Sixty times a year we need the rotating flange that joins a 250 mm diamond cup wheel of 1.2 kg to a spindle turning at up to 4,000 rpm. Measured down from the shaft's end, whose nose is 69.98 across and 9 long with four M8 threads on 46 and a water bore of 10, the wheel's back lies at 22, with a bore of 190 and six M6 screws on 214; a water-throwing disc seats at the same level with a collar of 79.98, 2.5 high, and three M5 screws on 120. The wheel presses with 300 N at a radius of 123 in water and grit, must be rebalanced in place after each change and held by an 8 mm radial pin at 13 below the shaft's end, and a shroud of 266 bore, with one hole of 9 at the pin's height for pin and hex key, and a fixed plate 13 above the shaft's end bound the space.

Wheel and shaft must share one axis, so the mount is a turned body with a close pilot for each: a bore of 70.00 on the nose and a spigot of 189.96 in the wheel. The wheel can then sit 0.02 off the mount's axis, which is 1,200 g x 0.02 mm = 24 g mm. Twelve M6 threads round the rim take two set screws of 1.2 g that correct this after a wheel change. Opposite each other they cancel; one hole out of line they already give 2 x 1.2 g x 120 mm x sin 15° = 75 g mm, so for less one of them is ground shorter, at about 20 g mm a millimetre.

The flange is 19 thick at the rim and grows to 27 at diameter 110, where the 300 N bends it more. Its wheel threads are blind, so no water passes through them.

A recess 9 deep sinks the M8 heads, 8 high, below the face that carries the water disc, and its 80 step centres that disc. The spigot's inner side flares from 176 to 180 and turns the flung water down toward the wheel's rim. Two opposite holes of 8 take the locking pin and leave the balance alone. The material is 304, as water and grit would strip a plating.

CAD program (FreeCAD, mm):

```python
"""Wheel mount. Heights count upward from the wheel's working face; the shaft's end is at z = 47."""

import math
import FreeCAD as App
import Part
from FreeCAD import Vector

WHEEL_D = 250
UP = Vector(0, 0, 1)
DOWN = Vector(0, 0, -1)
PITCH = {5: 0.8, 6: 1}
CLEAR = {8: 9}


def polar(r, angle, z=0):
    return Vector(r * math.cos(math.radians(angle)), r * math.sin(math.radians(angle)), z)


def ring(d, count, z=0, start=0):
    return [polar(d / 2, start + 360 * k / count, z) for k in range(count)]


def bore(d, depth, seats):
    return [Part.makeCylinder(d / 2, depth, point, way * -1) for point, way in seats]


def turned(points):
    """Revolves corners (diameter, z) about z."""
    corners = [Vector(d / 2, 0, z) for d, z in points]
    section = Part.Face(Part.makePolygon(corners + corners[:1]))
    return section.revolve(Vector(0, 0, 0), UP, 360)


def screws(d, length, points, way=UP):
    """A set of screws whose heads bear at these points and look this way."""
    return d, length, [(point, way) for point in points]


def holes(joint):
    """Clearance holes for a set of screws."""
    d, length, seats = joint
    return bore(CLEAR[d], length, seats)


def taps(joint):
    """Tapped holes for a set of screws, four pitches deeper than their tips."""
    d, length, seats = joint
    return bore(d, length + 4 * PITCH[d], seats)


NOSE = 70
MOUNT_Z = 47
SLINGER_PILOT = 80
WHEEL_SCREWS = screws(6, 25, ring(214, 6, 12), DOWN)
NOSE_SCREWS = screws(8, 30, ring(46, 4, 34), DOWN)
SLINGER_SCREWS = screws(5, 16, ring(120, 3, 19, 30), DOWN)
BALANCE_HOLES, LOCK_HOLES = ([(polar(WHEEL_D / 2, a, 34), polar(1, a)) for a in angles] for angles in (range(15, 360, 30), (270, 90)))
BALANCE_SCREWS = (6, 10, BALANCE_HOLES)  # threads for two M6 x 8 set screws; moved from hole to hole, these trim up to 280 g mm after a change of wheels

mount = turned([(10, 34), (62, 34), (62, 28), (SLINGER_PILOT, 28), (SLINGER_PILOT, 25), (176, 25), (180, 20), (188, 20), (189.96, 21), (189.96, 25), (WHEEL_D, 25), (WHEEL_D, 44), (110, 52),
                (NOSE + 1, 52), (NOSE, 51.5), (NOSE, MOUNT_Z), (10, MOUNT_Z)])
cuts = holes(NOSE_SCREWS)
cuts += taps(WHEEL_SCREWS)
cuts += taps(SLINGER_SCREWS)
cuts += taps(BALANCE_SCREWS)
cuts += bore(8, 10, LOCK_HOLES)  # a pin through the guard holds the spindle while the wheel's screws are turned

result = mount.cut(cuts)
Part.show(result)
```
